A drone's arm plugs into this fitting at the end of a tube that is fixed to the frame. The meeting face is the datum, with depths counted toward the craft. The fixed tube is 41.3 mm outside and 39.5 mm inside; it ends at depth 15.5 and has four 2.7 mm holes at depth 32. The arm's pilot, 33.96 mm across and 34 mm long, bears near its root, down to 6.5, and at 29.5. A 2 mm dowel enters to depth 10 at radius 19.6 mm, at the top. A hand collar with M45 x 1.5 thread needs 7.5 mm of engagement, and its 45.6 mm skirt, reaching to 15, should drag so that it stays tight. A plug carrier (flange 32.4 x 1.5 mm, body 29.3 mm, 1.8 mm clocking rib at radius 14.8 mm, on the right as seen from the arm) has its face at 35.8. Thrust is 74 N, 262 mm out. Outdoors; 1,200 a year.

The thrust puts 74 x 0.262 = 19.4 N m on this joint. The pilot's two bearing places are 23 mm apart, the front one 6.5 mm in: the rear one takes 74 x 268.5 / 23 = 0.86 kN and the front one, with the thrust added, 0.94 kN, so I want metal lands bored in one setting. The part is turned from 6061-T6 tube in one chucking and anodised.

The 34 mm bore has a front land 11 mm long and a rear one from 21.5 to 37.3. Between them it opens to 37 mm, so the pilot touches only where it should. Behind the rear land, a lip with a 29.6 mm bore stops the plug carrier's flange, and a notch clocks it.

Outside, a 44.5 mm shoulder bears on the tube's end, and 24.5 mm of shank is bonded inside it, backed by four M2.5 threads. The M45 thread is 8 mm long. Behind it, a groove 2.5 mm wide holds an O-ring that drags on the collar. The dowel's hole is 10.6 mm deep, so the faces close first.

The part in build123d (millimetres):

```python
"""Socket. Bonded in the fixed tube, here called the spar. Its two lands take the arm's bending, and the lip behind them holds a plug carrier.

z = 0 is the meeting face, depths are negative z, and +y is the top. JOINT_AT, STUB_END, SPAR_TO and STUB_SCREWS_AT count outward from the craft's centre.
"""

from build123d import *

GLUE = 0.15  # bond line
STUB_END = 320.5
STUB_GAP = 2
JOINT_AT = 338
SPAR_D = 41.275
SPAR_WALL = 0.9
SPAR_TO = STUB_END + STUB_GAP
THREAD_D = 45
THREAD_L = 8
THREAD_RELIEF_D = 42.7
PILOT_D = 34
PILOT_L = 34
SOCKET_D, SOCKET_L, SOCKET_ROOM, SOCKET_STOP, FRONT_LAND, REAR_LAND = round(SPAR_D - 2 * SPAR_WALL - 2 * GLUE, 2), 40, 37, 1.2, 11, 21.5
SPIGOT_BORE = 29.6
LOCK_W = 2.5
LOCK_RIB = 0.8
KEY_R = 19.6
KEY_HOLE = 2.1
KEY_DEPTH = 10.6
STUB_SCREWS_AT = 306
SCREW_ANGLES = (0, 90, 180, 270)
PIN_SCREW_D = 2.5
CARRIER_FLANGE_T = 1.5
CLOCK_HOLE = 2.1
CLOCK_L = 2.7
PLUG_FACE, MATING_PLAY = -PILOT_L - CARRIER_FLANGE_T, 0.3
RECEPTACLE_FACE = PLUG_FACE - MATING_PLAY
SOCKET_LIP = RECEPTACLE_FACE - CARRIER_FLANGE_T
UP = (Align.CENTER, Align.CENTER, Align.MIN)


def half_section(outline):
    """A turned piece's section through its z axis, from (diameter, z) corners."""
    with BuildSketch(Plane.XZ) as section:
        with BuildLine():
            Polyline([(d / 2, z) for d, z in outline], close=True)
        make_face()
    return section.sketch


def cross_holes(z):
    """Four places on a coupling piece's axis; their z points outward."""
    return [Pos(0, 0, z) * Rot(0, 0, a) * Rot(0, 90, 0) for a in SCREW_ANGLES]


STUB_FACE = SPAR_TO - JOINT_AT
LEAD = 0.5  # chamfer
THREAD_LEAD = 1.1
LOCK_GROOVE = (STUB_FACE + SOCKET_STOP, STUB_FACE + SOCKET_STOP + LOCK_W)
FUNNEL = (SOCKET_ROOM - PILOT_D) / 2

outside = [(SOCKET_D - 2 * LEAD, -SOCKET_L), (SOCKET_D, LEAD - SOCKET_L), (SOCKET_D, STUB_FACE), (THREAD_D - LEAD, STUB_FACE), (THREAD_D - LEAD, LOCK_GROOVE[0]),
           (THREAD_RELIEF_D, LOCK_GROOVE[0]), (THREAD_RELIEF_D, LOCK_GROOVE[1]), (THREAD_D - LEAD, LOCK_GROOVE[1]), (THREAD_D - LEAD, LOCK_GROOVE[1] + LOCK_RIB),
           (THREAD_RELIEF_D, LOCK_GROOVE[1] + LOCK_RIB), (THREAD_RELIEF_D, -THREAD_L), (THREAD_D, -THREAD_L), (THREAD_D, -THREAD_LEAD), (THREAD_D - 2 * THREAD_LEAD, 0)]
inside = [(PILOT_D + 2 * LEAD, 0), (PILOT_D, -2 * LEAD), (PILOT_D, -FRONT_LAND), (SOCKET_ROOM, -FRONT_LAND - FUNNEL), (SOCKET_ROOM, FUNNEL - REAR_LAND), (PILOT_D, -REAR_LAND),
          (PILOT_D, SOCKET_LIP), (SPIGOT_BORE, SOCKET_LIP), (SPIGOT_BORE, -SOCKET_L)]
with BuildPart() as socket:
    revolve(half_section(outside + inside), Axis.Z)
    with Locations(cross_holes(STUB_SCREWS_AT - JOINT_AT)):
        Cylinder(PIN_SCREW_D / 2, THREAD_D, align=UP, mode=Mode.SUBTRACT)
    with Locations((0, KEY_R)):
        Hole(KEY_HOLE / 2, KEY_DEPTH)
    with Locations((SPIGOT_BORE / 2, 0, SOCKET_LIP)):
        Hole(CLOCK_HOLE / 2, 2 * CLOCK_L)

result = socket.part
```
